- Idler between the sun and the fixed ring of a 5:1 reducer; three share the load.
- Sun: 24 teeth, right-hand. Ring: 96 teeth, left-hand. Normal module 0.5, 20 degrees, helix 12 degrees.
- Centre distance to the main axis: 15.335 mm.
- It turns on a 7.2 mm pin through twelve needles, 2.5 x 13.8.
- Washers 14.5 x 0.5, bore 7.3, lie at both ends, between carrier walls 15.2 mm apart.
- Tooth force at each mesh: 650 N rated, 1,960 N in a stop. Pin force is twice that.
- Play in the sun mesh: 0.02 mm, half of it taken from this gear.
- Greased. The fitter should be able to handle gear, needles and washers as one set.
- The shop can grind bores but not flanks.
- 4,500 a year.

Sun and ring leave exactly (96 − 24) / 2 = 36 teeth, left-hand to suit both.

I make the bore the needles' outer race. A pressed-in race would eat into the rim, which is only 2.5 mm thick under the tooth roots. Race and flanks must both be hard, so the gear is 16MnCr5, hobbed and carburised. The flanks stay as hardened and tumbled, thinned by 0.01 mm per tooth; the bore is ground afterwards.

At 12.203 mm the bore leaves 0.003 mm of play over pin and needles. The full row supports itself like an arch.

Each face has a ground nest, 14.8 across and 0.25 deep, that holds a washer in place. The nest floors are 14.0 mm apart, so the needles have 0.2 mm of end room. The washers stand 0.25 mm proud and keep the 14.5 mm wide teeth off the carrier walls.

The model, in FreeCAD:

```python
"""Planet gear."""

import math
import FreeCAD as App
import Part
from FreeCAD import Vector

EDGE = 0.3  # broken edge
MOUTH = 0.2  # chamfer at the mouth of a hole
MODULE, PRESSURE_ANGLE, HELIX = 0.5, 20, 12  # in the normal section
PLANET_TEETH = 36
PLANET_HAND = -1
THINNING = 0.01
ADDENDUM, DEDENDUM, ROOT_ROUND = MODULE, 1.25 * MODULE, 0.4 * MODULE
FACE_MODULE = MODULE / math.cos(math.radians(HELIX))
FACE_ANGLE = math.atan(math.tan(math.radians(PRESSURE_ANGLE)) / math.cos(math.radians(HELIX)))
PLANET_D = PLANET_TEETH * FACE_MODULE
PLANET_W = 14.5
NEEDLE_D = 2.5
NEST_D, NEST_DEPTH = 14.8, 0.25  # a washer lies in each face of the planet
PIN_D = 7.2
PLANET_BORE = PIN_D + 2 * NEEDLE_D + 0.003  # outer race; the needles are graded to this play
PLANET_OUTSIDE = [(PLANET_D + 2 * ADDENDUM, PLANET_W, EDGE), (PLANET_D + 2 * ADDENDUM, 0, EDGE)]
PLANET_INSIDE = [
    (NEST_D, PLANET_W), (NEST_D, PLANET_W - NEST_DEPTH), (PLANET_BORE, PLANET_W - NEST_DEPTH, MOUTH),
    (PLANET_BORE, NEST_DEPTH, MOUTH), (NEST_D, NEST_DEPTH), (NEST_D, 0)]


def polar(radius, angle):
    return Vector(radius * math.cos(math.radians(angle)), radius * math.sin(math.radians(angle)), 0)


def half_section(outside, inside):
    """The face of a turned piece between two outlines."""
    corners = outside + inside[::-1]
    points = [Vector(corner[0] / 2, 0, corner[1]) for corner in corners]
    outline = []
    for i, corner in enumerate(corners):
        if len(corner) == 3:
            for neighbour in (points[i - 1], points[(i + 1) % len(points)]):
                outline.append(points[i] + (neighbour - points[i]).normalize() * corner[2])
        else:
            outline.append(points[i])
    return Part.Face(Part.makePolygon(outline + outline[:1]))


def twist(teeth, hand, length):
    """Degrees that a helical gear's section turns over a length."""
    return hand * math.degrees(2 * length * math.tan(math.radians(HELIX)) / (teeth * FACE_MODULE))


def half_tooth(teeth, radius, thinning):
    """Degrees from the middle of an involute tooth to its flank."""
    pressure = math.acos(min(1, teeth * FACE_MODULE / 2 * math.cos(FACE_ANGLE) / radius))
    return math.degrees((math.pi / 2 - thinning / FACE_MODULE) / teeth + math.tan(FACE_ANGLE) - FACE_ANGLE - math.tan(pressure) + pressure)


def gear_section(teeth, root, foot, tip, thinning):
    """Involute teeth between the radii foot and tip, rounded down to root, with a tooth on +x."""
    step, radii = 360 / teeth, (foot, (foot + tip) / 2, tip)
    rising = [polar(r, -half_tooth(teeth, r, thinning)) for r in radii]
    falling = [Vector(p.x, -p.y, 0) for p in rising[::-1]]
    tooth = [
        Part.Arc(*rising).toShape(),
        Part.Arc(rising[-1], Vector(tip, 0, 0), falling[0]).toShape(),
        Part.Arc(*falling).toShape(),
        Part.Arc(falling[-1], polar(root, step / 2), polar(foot, step - half_tooth(teeth, foot, thinning))).toShape()]
    return Part.Wire([edge.rotated(Vector(0, 0, 0), Vector(0, 0, 1), step * k) for k in range(teeth) for edge in tooth])


def helical(section, teeth, hand, z, length):
    """A gear's section, as it lies at z, run along its helix; it overruns both ends a little."""
    run = length + EDGE
    angle = twist(teeth, hand, run)
    spine = Part.Wire(Part.makeLine(Vector(0, 0, 0), Vector(0, 0, run)))
    guide = Part.makeHelix(360 / abs(angle) * run, run, 1, 0, angle < 0)
    pipe = Part.BRepOffsetAPI.MakePipeShell(spine)
    pipe.setAuxiliarySpine(guide, True, 0)
    pipe.add(section)
    pipe.build()
    pipe.makeSolid()
    gear = pipe.shape()
    gear.Placement = App.Placement(
        Vector(0, 0, z - EDGE / 2), App.Rotation(Vector(0, 0, 1), twist(teeth, hand, -EDGE / 2)))
    return gear


def toothed(teeth, hand, width):
    """What the hob leaves of a blank that stands on z = 0."""
    pitch = teeth * FACE_MODULE / 2
    section = gear_section(teeth, pitch - DEDENDUM, pitch - DEDENDUM + ROOT_ROUND, pitch + DEDENDUM, THINNING)
    return helical(section, teeth, hand, 0, width)


blank = half_section(PLANET_OUTSIDE, PLANET_INSIDE).revolve(Vector(0, 0, 0), Vector(0, 0, 1), 360)
# the blank's seam lies in a tooth gap at both ends
blank = blank.rotated(Vector(0, 0, 0), Vector(0, 0, 1), 180 / PLANET_TEETH)
planet = blank.common(toothed(PLANET_TEETH, PLANET_HAND, PLANET_W)).removeSplitter()

result = planet
Part.show(result)
```
